Under the toes of a 40 g toy robot, a pair of free-running wheels carries the front over tables and smooth floors. Each is pushed on a knurled steel axle end, 1.2 mm across and 3.1 mm long with a 0.3 mm cone at its root, whose centre runs 3.5 mm above the floor; the gearbox wall is 0.3 mm behind the wheel's inner end, and the roof of the foot is 3.9 mm above the axle's centre. The wheels pass on no drive and should roll easily; 400,000 are needed a year.

With no drive to pass on, grip is of no use here, so the wheel has no tyre: it is a single moulding in acetal that rolls on its own tread.

The axle height makes it 7 mm across, which leaves 0.4 mm under the roof of the foot. The tread is 2.2 mm wide with edges rounded to 0.4 mm.

The bore is 1.15 mm, a press fit of 0.05 mm on the knurl, with a lead-in at each end. A 3.5 mm hub stands 0.55 mm proud on the inside. If the axle drifts toward the gearbox, only this small hub touches the wall and not the tread, so there is little drag. The hub also stands 0.35 mm proud outside, which gives the press tool a face to push on.

The part in OpenSCAD (millimetres):

```openscad
// Idler wheel.

$fn = 96;

AXLE_END = 1.2;
PRESS = 0.05;
HUB_D = 3.5;
HUB_L = 3.1;
HUB_PROUD = 0.55;
IDLER_D = 7;
IDLER_W = 2.2;
RIM_R = 0.4;

eps = 0.01;

r = IDLER_D / 2;
top = HUB_PROUD + IDLER_W;

// A hole with a lead-in at both mouths.
module bore(d, start, end, lead = 0.15) {
    rotate_extrude()
        polygon([
            [0, start - eps],
            [d / 2 + lead, start - eps],
            [d / 2 + lead, start],
            [d / 2, start + 2 * lead],
            [d / 2, end - 2 * lead],
            [d / 2 + lead, end],
            [d / 2 + lead, end + eps],
            [0, end + eps]
        ]);
}

module hub_profile() {
    polygon([
        [0, 0],
        [HUB_D / 2 - 0.2, 0],
        [HUB_D / 2, HUB_PROUD],
        [HUB_D / 2, top],
        [HUB_D / 2 - 0.05, HUB_L],
        [0, HUB_L]
    ]);
}

// The wheel's disc, rounded at both outer edges.
module rim_profile() {
    hull() {
        translate([0, HUB_PROUD])
            square([r - RIM_R, IDLER_W]);
        for (z = [HUB_PROUD + RIM_R, top - RIM_R])
            translate([r - RIM_R, z])
                circle(r = RIM_R);
    }
}

difference() {
    rotate_extrude() {
        hub_profile();
        rim_profile();
    }
    bore(AXLE_END - PRESS, 0, HUB_L);
}
```
